Design the pin through which a barber chair's pedal works its hydraulic pump and its swivel brake.

Measured from the middle of the pin:
- Two pedal arms carry it in reamed 8 mm holes. Their inner faces are at ±18 mm, their outer faces at ±25 mm.
- In the middle it presses on the flat, hardened end of a push rod, 9.2 mm across. The line of contact wanders up to 3.5 mm off the rod's centre as the pedal swings.
- When the pedal is lifted, the pin rolls over the 15 mm wide steel nose of a brake lever and stops against aluminium ears on either side of it.

Worst load: 1.64 kN from the push rod, while lowering a 150 kg sitter. The pin must move over rod and nose without wearing flats. There is a little oil, and no regular service. The chair sells 400 a year, with one pin in each.

Wear decides this one. A 10 mm roller on the rod's flat end makes a contact only 6 to 8 mm long, with a pressure of about 1,200 MPa. That calls for hard steel on both sides, so the pin is bearing steel 100Cr6, hardened through to 58 HRC and ground.

It turns freely in the arms, so it can roll over the nose and keeps offering a fresh line to the rod. The journals are 7.95 mm in the 8 mm holes. The 10 mm body between them ends at ±17.8 mm, so its shoulders keep the pin in place with 0.2 mm of play at each arm and no clips are needed. The ends are chamfered and finish flush with the arms' outer faces.

Bending is mild: 820 N at each arm, 21.5 mm from the middle, gives about 180 MPa in the body. The pin is turned from both ends before hardening.

CAD program (CadQuery, mm):

```python
"""Push pin."""

import cadquery as cq

ARM_Y = 21.5
TONGUE = 7
PUSH_PIN_D = 10
PUSH_JOURNAL = 8
SHAFT_L = 2 * ARM_Y + TONGUE
PUSH_HALF = ARM_Y - TONGUE / 2 - 0.2  # the push pin is a roller, shut in between the arms

journals = (
    cq.Workplane("XY")
    .cylinder(SHAFT_L, (PUSH_JOURNAL - 0.05) / 2)
    .faces("|Z")
    .edges()
    .chamfer(0.5)
)
roller = cq.Workplane("XY").cylinder(2 * PUSH_HALF, PUSH_PIN_D / 2)

result = journals.union(roller)
```
